Design the middle electrode of a quadrupole ion trap. It carries up to 7.5 kV peak at 1 MHz and must eject ions up to 650 Da. Heights are from its mid-plane; angles run counter-clockwise from X, seen from above.

- End caps, near earth, face it from both sides. Their tips are at ±7.8 mm on the axis, their flat rims at ±13.8 mm.
- Two quartz spacers, 48.46 mm outside and 43 mm in bore, with 0.3 mm chamfers on their edges, bear on it at ±1.3 mm. It centres them, and helium must not pass freely between.
- Three earthed 3 mm studs pass it at 27 mm radius, at 60°, 180° and 300°.
- A lead near earth passes with its near side 34 mm from the axis.
- Keep 3 mm from all earthed or nearly earthed metal.
- A sprung 1 mm RF contact enters radially at 240°, height 0.
- The stack is clamped with 75 N and baked at 250 °C in vacuum.
- Users clean it by hand.
- We need 300 a year.

The RF supply limits the bore. With r0 = 10 mm, ejecting 650 Da takes 0.908·m·Ω²·(r0² + 2z0²)/8e = 6.7 kV. With r0 = 12 mm it would take 8.0 kV, more than the supply gives. The bore follows r² = 100 + 2z² over 19 mm of height, which leaves 4.3 mm to the caps.

A round ring 3 mm inside the studs would be 45 mm across, too small to hold the 48.46 mm spacers. So the rim is 62 mm across, 3 mm from the lead, with three scallops 11 mm wide. With the ring centred and turned true, they stand 3 mm from each stud at the floor and 4 mm at the flanks. Their lips are rounded to 3 mm and their edges chamfered, since sharp edges spark first.

Registers of 48.5 mm hold the quartz from outside: a close-fitting steel spigot in its bore would outgrow and crack it when hot.

The ring is turned from 304, with the hyperbola finished in one pass, then milled, polished and chromium plated. A 1.2 mm hole takes the RF contact.

The model, in FreeCAD:

```python
"""Ring electrode."""

import FreeCAD as App
import Part
from FreeCAD import Vector
from math import atan2, cos, degrees, radians, sin, sqrt

R0 = 10
ELECTRODE_D = 62
RIM_T = 4.6
RIM_EDGE = 0.2
REGISTER_D, REGISTER_DEPTH = 48.5, 1  # every electrode centres its spacer from outside, so that hot steel grows away from the quartz
REGISTER_BORE, REGISTER_FLAT_D, REGISTER_RISE = 40.7, 43.4, 0.07  # inside the seat the floor follows the turning tool's edge
RING_BODY_D, RING_BODY_H, RING_CORNER_R = 36, 19, 1.2
SCALLOP_W, SCALLOP_ROOT_R, SCALLOP_LIP_R, SCALLOP_EDGE = 11, 2.5, 3, 0.7
SCALLOP_FLOOR = 22.5  # between the spacers, 3 from the stud
WEB_EDGE = 0.4  # chamfer on the web where it faces a stud
RUNOUT_D = ELECTRODE_D + 1.2  # the scallops' lips and chamfers run out to this circle
RF_ANGLE, RF_D = 240, 1.2  # socket for the RF contact
RF_DEPTH = 3
STUDS = 3
STUD_START = 60

O, X, Z = Vector(0, 0, 0), Vector(1, 0, 0), Vector(0, 0, 1)
stud_angles = [STUD_START + i * 360 / STUDS for i in range(STUDS)]
root_x, root_y = SCALLOP_FLOOR + SCALLOP_ROOT_R, SCALLOP_W / 2 - SCALLOP_ROOT_R


def polar(r, angle):
    return r * cos(radians(angle)), r * sin(radians(angle))


def ring_r(z):
    """Radius of the ring's bore at z from the trap's centre."""
    return sqrt(R0**2 + 2 * z**2)


def turned(*points):
    """A solid turned about Z from the corners (r, z) of its profile."""
    corners = [Vector(r, 0, z) for r, z in points]
    return Part.Face(Part.makePolygon(corners + corners[:1])).revolve(O, Z, 360)


def register():
    """The groove that seats a spacer, under a face on z = 0."""
    return turned((REGISTER_BORE / 2, 0), (REGISTER_BORE / 2, REGISTER_RISE - REGISTER_DEPTH), (REGISTER_FLAT_D / 2, -REGISTER_DEPTH),
                  (REGISTER_D / 2, -REGISTER_DEPTH), (REGISTER_D / 2, 0))


def scallop():
    """Outline of the scallop on +x, with the rim's arc up to the next one."""
    half = SCALLOP_W / 2
    lip_y = half + SCALLOP_LIP_R
    lip_x = sqrt((RUNOUT_D / 2 - SCALLOP_LIP_R)**2 - lip_y**2)
    lip_angle = degrees(atan2(lip_y, lip_x))
    return [
        Part.makeCircle(SCALLOP_LIP_R, Vector(lip_x, -lip_y, 0), Z, -lip_angle, 90),
        Part.makeLine(Vector(lip_x, -half, 0), Vector(root_x, -half, 0)),
        Part.makeCircle(SCALLOP_ROOT_R, Vector(root_x, -root_y, 0), Z, 180, 270),
        Part.makeLine(Vector(SCALLOP_FLOOR, -root_y, 0), Vector(SCALLOP_FLOOR, root_y, 0)),
        Part.makeCircle(SCALLOP_ROOT_R, Vector(root_x, root_y, 0), Z, 90, 180),
        Part.makeLine(Vector(root_x, half, 0), Vector(lip_x, half, 0)),
        Part.makeCircle(SCALLOP_LIP_R, Vector(lip_x, lip_y, 0), Z, -90, lip_angle),
        Part.makeCircle(RUNOUT_D / 2, O, Z, lip_angle, 360 / STUDS - lip_angle),
    ]


def slot(r, z):
    """Outline of a slot across the root of the scallop on +x."""
    return Part.Wire([
        Part.makeCircle(r, Vector(root_x, root_y, z), Z, 0, 180),
        Part.makeLine(Vector(root_x - r, root_y, z), Vector(root_x - r, -root_y, z)),
        Part.makeCircle(r, Vector(root_x, -root_y, z), Z, 180, 360),
        Part.makeLine(Vector(root_x + r, -root_y, z), Vector(root_x + r, root_y, z)),
    ])


top, bevel = RING_BODY_H / 2, REGISTER_DEPTH + WEB_EDGE
bore = [(ring_r(top * i / 8), top * i / 8) for i in range(-8, 9)]

# scalloped rim
outline = [e.rotated(O, Z, angle) for angle in stud_angles for e in scallop()]
rim = Part.Face(Part.Wire(Part.sortEdges(outline)[0]))
rim.translate(Vector(0, 0, -RIM_T / 2))
rim = rim.extrude(Vector(0, 0, RIM_T))
rim = rim.makeChamfer(SCALLOP_EDGE, [e for e in rim.Edges if abs(e.CenterOfMass.z) > RIM_T / 4])
turned_rim = turned((RING_BODY_D / 2, -RIM_T / 2), (ELECTRODE_D / 2 - RIM_EDGE, -RIM_T / 2), (ELECTRODE_D / 2, RIM_EDGE - RIM_T / 2),
                    (ELECTRODE_D / 2, RIM_T / 2 - RIM_EDGE), (ELECTRODE_D / 2 - RIM_EDGE, RIM_T / 2), (RING_BODY_D / 2, RIM_T / 2))
rim = rim.common(turned_rim)

# ring body
spline = Part.BSplineCurve()
spline.interpolate([Vector(r, 0, z) for r, z in bore])
body_r = RING_BODY_D / 2
corner_r, corner_z = body_r - RING_CORNER_R, top - RING_CORNER_R
corner_mid = RING_CORNER_R * cos(radians(45))
body = Part.Face(Part.Wire([
    spline.toShape(),
    Part.makeLine(Vector(bore[-1][0], 0, top), Vector(corner_r, 0, top)),
    Part.Arc(Vector(corner_r, 0, top), Vector(corner_r + corner_mid, 0, corner_z + corner_mid), Vector(body_r, 0, corner_z)).toShape(),
    Part.makeLine(Vector(body_r, 0, corner_z), Vector(body_r, 0, -corner_z)),
    Part.Arc(Vector(body_r, 0, -corner_z), Vector(corner_r + corner_mid, 0, -corner_z - corner_mid), Vector(corner_r, 0, -top)).toShape(),
    Part.makeLine(Vector(corner_r, 0, -top), Vector(bore[0][0], 0, -top)),
])).revolve(O, Z, 360)
ring = body.fuse(rim).removeSplitter()

# web chamfers and registers on both sides
web = Part.makeLoft([slot(SCALLOP_ROOT_R + bevel, RIM_T / 2), slot(SCALLOP_ROOT_R - bevel, RIM_T / 2 - 2 * bevel)], True, True)
cutters = [web.rotated(O, Z, angle) for angle in stud_angles]
cutters.append(register().translated(Vector(0, 0, RIM_T / 2)))
for side in (0, 180):
    for cutter in cutters:
        ring = ring.cut(cutter.rotated(O, X, side))

socket = Part.makeCylinder(RF_D / 2, RF_DEPTH + 1, Vector(*polar(ELECTRODE_D / 2 - RF_DEPTH, RF_ANGLE), 0), Vector(*polar(1, RF_ANGLE), 0))
ring = ring.cut(socket)

result = ring.removeSplitter()
Part.show(result)
```
